Two belt drives in a robot's arm each have a toothed pulley on a 14 mm motor shaft. The pulley has a rim on its inner side only, so that the belt can be slid on. Something must then keep the belt from walking off the open end, and the pulley from leaving the shaft.
- Pulley: 29.1 mm over the teeth; the fitted belt's back is at 32.5 mm. The shaft ends 1 mm inside the pulley's face and has an M5 thread.
- The screw is an M5 button head, 2.75 mm high.
- A fixed cover lies 6.5 mm beyond the pulley's face.
- Speed up to 6,000 rpm; light side force from the belt.
- It has to come off for a belt change.
- 2,400 a year, for 1,200 robots.

One disc does both jobs. It is cut by laser from DC01 steel sheet, deburred and zinc plated; a flat round needs nothing more.

The diameter is 36 mm. That stands 1.75 mm above the belt's back all round, enough to stop a belt that wanders.

A single 5.5 mm hole in the middle takes the M5 screw. Because the shaft ends 1 mm short, the disc bears on the pulley and clamps it against the shaft's shoulder.

It is 2 mm thick. With the 2.75 mm screw head the stack is 4.75 mm high, which leaves 1.75 mm to the cover. For a belt change, one screw frees the disc and the belt slides off sideways, while the pulley stays on its key.

The model, in CadQuery:

```python
"""Motor collar."""

import cadquery as cq

CLEAR = {3: 3.4, 4: 4.5, 5: 5.5, 6: 6.6, 8: 8.4, 10: 12, 12: 12.3}
PULLEY_FLANGE = 36
THICK = 2

result = cq.Workplane("XY").circle(PULLEY_FLANGE / 2).circle(CLEAR[5] / 2).extrude(THICK)
```
